- The back pad of a worn load frame has a cloth cover over its front and sides. This piece finishes the cover behind the pad's stiff plate and keeps it from pulling off.
- Datum: the plate's centre. The cover's rear edge is 202 × 578 mm with 17 mm corners, and is sewn to this piece.
- Six nut barrels of 6.4 mm pass through: at 90 mm each side, 118 and 271 mm up; and at 50 mm each side, 256 mm down.
- Spacers 12 mm across press on the upper four places.
- A 50 mm waist belt crosses behind the plate, from 222 to 272 mm below centre, and must not rub on the plate.
- Air windows in the plate lie within 74 mm each side, from 212 mm below to 264 mm above centre. Keep them open.
- Sweat and rain; 20 a year.

This is a flat frame of 1 mm fabric, cut with a knife round a template; twenty a year do not pay for a die. Fabric can be sewn straight to the cover and lies flat under the spacers.

A piece cut to the cover's edge has no cloth for the seam. The outside therefore lies 10 mm beyond that edge all round, at 222 × 598 mm with 27 mm corners. This margin is folded forward over the cover's sides and stitched to them. Round each corner its edge is 42 mm long and the fold only 27 mm, so three notches, each 5.3 mm wide at the edge, take out the spare cloth. They end 1 mm short of the fold. Within the fold, the sides and top are 22 mm wide, so the 12 mm spacers sit fully on cloth, with the side holes on the middle of the band. The bottom band is 72 mm deep and reaches up to 217 mm below centre. The whole belt therefore bears on fabric and not on the plate's edge.

The opening that remains is 158 × 484 mm and clears every air window. Six 6.5 mm holes fit over the nut barrels, so the screws that hold the pad also trap the hem, and the seam alone does not have to keep the cover on.

The part in FreeCAD (millimetres):

```python
"""Back hem."""

import FreeCAD as App
import Part
from FreeCAD import Vector

SIDES = (-1, 1)
UPRIGHT_Y = 90
SOCKET_BOLTS = (50, 76)
PLATE_SCREWS = (450, 603)
BELT_SCREW_Y = 50
BACK_COVER_T = 1
BACK_PAD = (200, 576)
BACK_PAD_Z = 332
BACK_PAD_R = 16
HEM_W = 22
HEM_FOOT = 72
HEM_SEAM = 10  # folded forward over the cover's sides and stitched to them
TEE_HOLE = 6.5
BACK_SCREWS = [(s * UPRIGHT_Y, z - BACK_PAD_Z) for s in SIDES for z in PLATE_SCREWS]
BELT_SCREWS = [(s * BELT_SCREW_Y, SOCKET_BOLTS[1] - BACK_PAD_Z) for s in SIDES]


def rounded_plate(w, h, r, y=0):
    """A plate of the cover's thickness, centred on (0, y), with rounded corners."""
    plate = Part.makeBox(w, h, BACK_COVER_T, Vector(-w / 2, y - h / 2, 0))
    return plate.makeFillet(r, [e for e in plate.Edges if e.BoundBox.ZLength > BACK_COVER_T / 2])


width, height = (size + 2 * BACK_COVER_T for size in BACK_PAD)  # to the fold, along the cover's edge
corner = BACK_PAD_R + BACK_COVER_T
hem = rounded_plate(width + 2 * HEM_SEAM, height + 2 * HEM_SEAM, corner + HEM_SEAM)

tip = corner + 1
points = [Vector(tip, 0, 0), Vector(tip + HEM_SEAM, -3, 0), Vector(tip + HEM_SEAM, 3, 0)]
notch = Part.Face(Part.makePolygon(points + points[:1])).extrude(Vector(0, 0, BACK_COVER_T))
cuts = []
for x, y, start in ((1, 1, 15), (-1, 1, 105), (-1, -1, 195), (1, -1, 285)):  # three notches a corner, which end 1 short of the fold
    centre = Vector(x * (width / 2 - corner), y * (height / 2 - corner), 0)
    for angle in (start, start + 30, start + 60):
        cuts.append(notch.rotated(Vector(0, 0, 0), Vector(0, 0, 1), angle).translated(centre))

cuts.append(rounded_plate(width - 2 * HEM_W, height - HEM_W - HEM_FOOT, BACK_PAD_R, (HEM_FOOT - HEM_W) / 2))
for x, y in BACK_SCREWS + BELT_SCREWS:
    cuts.append(Part.makeCylinder(TEE_HOLE / 2, BACK_COVER_T, Vector(x, y, 0)))

result = hem.cut(cuts)
Part.show(result)
```
